The main board of a window cleaning robot carries two lamps and an infrared receiver, far below the window in the top shell. Light has to get up from the lamps, and the remote's signal down to the receiver.

Datum: robot's middle on the glass, z off the glass.

- Lamps at (-92, 38.5) and (-68, 38.5): come down close to z = 29, no lower.
- Receiver at (-80, 38.5): come down close to z = 32, no lower.
- The shell has a tube over each of the three, with its mouth at z = 36 and a bore of 4.3 mm that widens upward.
- The window film's underside passes through z = 51.7 at x = -80 and rises 13.8° toward the robot's middle.
- One piece, fitted from below before the shell goes on; no load but its own weight.
- 60,000 a year.

Three light paths in one piece suggest three rods on a common bar. Clear polycarbonate, moulded in polished steel, carries both visible light and infrared.

The rods are 4.2 mm thick at the bar, 0.1 mm under the tubes' bores, and taper by 0.5° both ways. The bar, 32 x 7 x 1.5 mm, lies against the tubes' mouths at z = 36. That sets the height and gives a face for cement.

Below the bar, the lamp rods end at z = 29.2 and the receiver's at z = 32.4, so each stops just short of its component. Above, all three are cut on the window's own slant, 0.3 mm under the film, so the gap is even although the rods differ in length. The mould parts at the bar's top face, and the gate is on the bar's end, away from the optical faces.

The part in build123d (millimetres):

```python
"""Light guide. Three clear rods on a bar; they carry the lamps' light up to the window, and the remote's down to its receiver."""

from build123d import *

THIN = 1.5
DRAFT = 0.5
DECK_Z = 63
WINDOW_AT = (-80, 36.2, 51.7)
WINDOW_TILT = 13.8
LAMP_SPOTS, EYE_SPOT, CHIMNEY_Z = [(-92, 38.5), (-68, 38.5)], (-80, 38.5), 36
ROD_D, LAMP_ROD_Z, EYE_ROD_Z = 4.2, 29.2, 32.4  # the light guide's rods end just over lamps and receiver


def discs(spots, d):
    with BuildSketch() as sketch:
        with Locations(*spots):
            Circle(d / 2)
    return sketch.sketch


def rounded(w, h, r, at=(0, 0)):
    with BuildSketch() as sketch:
        with Locations(at):
            RectangleRounded(w, h, r)
    return sketch.sketch


def grow(sketch, z0, z1, draft=DRAFT, mode=Mode.ADD):
    """Extrudes a sketch from z0, where it has its size, to z1; it narrows on the way."""
    extrude(Pos(0, 0, z0) * sketch, amount=abs(z1 - z0), dir=(0, 0, z1 - z0), taper=draft, mode=mode)


WINDOW_PLACE = Pos(WINDOW_AT) * Rot(0, -WINDOW_TILT, 0)

with BuildPart() as guide:
    grow(rounded(LAMP_SPOTS[1][0] - LAMP_SPOTS[0][0] + 8, 7, 2, EYE_SPOT), CHIMNEY_Z, CHIMNEY_Z - THIN, 1)
    grow(discs([*LAMP_SPOTS, EYE_SPOT], ROD_D), CHIMNEY_Z, DECK_Z)
    for spots, end in ((LAMP_SPOTS, LAMP_ROD_Z), ([EYE_SPOT], EYE_ROD_Z)):
        grow(discs(spots, ROD_D), CHIMNEY_Z - THIN, end)
    split(bisect_by=Plane(WINDOW_PLACE * Pos(0, 0, -0.3)), keep=Keep.BOTTOM)

result = guide.part
```
